Please design the moving frame that links a contactor's magnet to four contact bridges. It drops 6 mm from the housing's ceiling and returns, 100,000 times, beside 400 V arcs.

Datum: the ceiling's centre, part at rest; x across the poles, z up.
- Cavity: 78 mm in x; guide ribs 36.6 mm apart in y.
- Openings to the arc chambers: 16 × 8.8 mm, at x = ±10 and ±30. Keep them closed. The chambers' cover starts at z = 37.5.
- Bridges: along y, undersides at z = 19, up to 2 mm thick, 10 mm wide with a waist 7 mm wide and 8.4 mm long. Each lifts 2 mm against a spring of 4.8 mm bore (5.1 mm at x = 30), seated at z = 33; 9.8 N at most.
- Armature: 24 mm in x, back at z = −4, on a 3 × 30 mm cross pin at z = −8.5. It must seat flat on the core.
- Return springs: 8.6 mm bore, x = ±27, tops at z = −4.
- Position indicator: through a 9.2 × 6.2 mm slot at x = 30, cover's top z = 40.5.

20,000 a year.

The frame must insulate four bridges from each other and from the magnet, and stand next to arcs. BMC resists arcs and compression moulds to this shape. Side cores form the windows, and the pin hole is drilled afterwards.

A 77.4 × 36 × 4 mm plate slides in the cavity and between the ribs with 0.3 mm play a side. Four posts, 15.2 × 8 mm at the root, fill the chamber openings to within 0.4 mm a side.

Each post has a stepped window. A bridge enters through the 10.5 mm wide top and drops by its waist into the 7.4 mm wide lower part, which its 10 mm ends cannot pass. That part is 5 mm high: 2 mm of bridge, 2 mm of lift and 1 mm spare. A 4 mm peg in the roof centres the spring; 8 mm pegs under the plate centre the return springs.

Two cheeks hold the armature's pin in 3.2 mm holes, loose enough for the armature to settle flat on the core. An 8 × 5 mm flag stands 6 mm out of the cover when open and flush when shut.

The part in build123d (millimetres):

```python
"""Carrier. A bridge goes in through the wide top of each window and drops by its waist into the narrow part.

Heights count from the contactor's underside: the ceiling, z = 0 in the brief, is at z = 64 here.
"""

from build123d import *

DRAFT = 0.5
PLAY = 0.3
UP = (Align.CENTER, Align.CENTER, Align.MIN)
PITCH = 20
POLES = [(k - 1.5) * PITCH for k in range(4)]  # L1, L2, L3 and the auxiliary contact
AUX = POLES[3]
BODY_X = 43
WALL = 4
CEILING = 64
SEAT = 74
CHAMBER_TOP = 101.5
ARC_COVER_T = 3
GAP, OVERTRAVEL = 4, 2
STROKE = GAP + OVERTRAVEL
STACK = 24
YOKE = 9
RETURN_X, PIN_D, PIN_L = 27, 3, 30
CARRIER_T, CARRIER_Y, POST_W, POST_L, POST_CAP = 4, 18, 15.2, 8, 3
CARRIER_Z = CEILING - CARRIER_T
CONTACT_T = 2
TIP_H = 1.5
BRIDGE_T = 2
BRIDGE_W = 10
WAIST = 7
SPRING_PEG = 4
DECK = SEAT + CONTACT_T
BRIDGE_Z = DECK + 2 * TIP_H + GAP
SLOT_TOP = BRIDGE_Z + 14
FLAG_W, FLAG_L = 8, 5  # position flag: it stands out of the arc cover while the contacts are open


def about(middle, half):
    return middle - half, middle + half


def both(half):
    return about(0, half)


def mirrored(right):
    """A whole outline from the corners of its right half."""
    return right + [(-x, *rest) for x, *rest in reversed(right) if x]


def rectangle(xs, ys, r=0):
    return [(xs[0], ys[0], r), (xs[1], ys[0], r), (xs[1], ys[1], r), (xs[0], ys[1], r)]


def profile(corners, plane=Plane.XY):
    """A sketch through corners (x, y, radius)."""
    with BuildSketch(plane) as sketch:
        Polygon(*[c[:2] for c in corners], align=None)
        for x, y, r in corners:
            if r:
                fillet(sketch.vertices().sort_by_distance((x, y, 0))[0], r)
    return sketch.sketch


def block(xs, ys, root, tip, r=1, mode=Mode.ADD):
    """A moulded block that narrows by the draft from its root to its tip."""
    body = extrude(profile(rectangle(xs, ys, r)), abs(tip - root), taper=DRAFT, mode=Mode.PRIVATE)
    add(Pos(0, 0, root) * (body if tip > root else body.mirror(Plane.XY)), mode=mode)


def pins(places, d, z0, z1, mode=Mode.ADD):
    with Locations(*[(x, y, z0) for x, y in places]):
        Cylinder(d / 2, z1 - z0, align=UP, mode=mode)


PIN_Z = CARRIER_Z - YOKE / 2
drilled = True

end, neck = BODY_X - WALL - PLAY, BRIDGE_Z + BRIDGE_T + OVERTRAVEL + 1
narrow, wide = WAIST / 2 + 0.2, BRIDGE_W / 2 + 0.25
window = mirrored([(narrow, BRIDGE_Z, 0), (narrow, neck, 0), (wide, neck, 0), (wide, SLOT_TOP, 0.5)])
with BuildPart() as carrier:
    block(both(end), both(CARRIER_Y), CARRIER_Z, CEILING, r=2)
    for s in (-1, 1):  # cheeks for the armature
        block(sorted((s * (STACK / 2 + 0.2), s * PIN_L / 2)), both(6), CARRIER_Z, CARRIER_Z - YOKE, r=0.5)
    pins([(x, 0) for x in both(RETURN_X)], 8, CARRIER_Z - 2.5, CARRIER_Z)
    if drilled:
        with Locations(Location((0, 0, PIN_Z), (0, 90, 0))):
            Hole((PIN_D + 0.2) / 2, PIN_L)
    for x in POLES:
        block(about(x, POST_W / 2), both(POST_L / 2), CEILING, SLOT_TOP + POST_CAP)
        extrude(profile(window, Plane.XZ.shift_origin((x, 0, 0))), POST_L, both=True, mode=Mode.SUBTRACT)
    pins([(x, 0) for x in POLES], SPRING_PEG, SLOT_TOP - 1, SLOT_TOP)
    block(about(AUX, FLAG_W / 2), both(FLAG_L / 2), SLOT_TOP + POST_CAP, CHAMBER_TOP + ARC_COVER_T + STROKE)

result = carrier.part
```
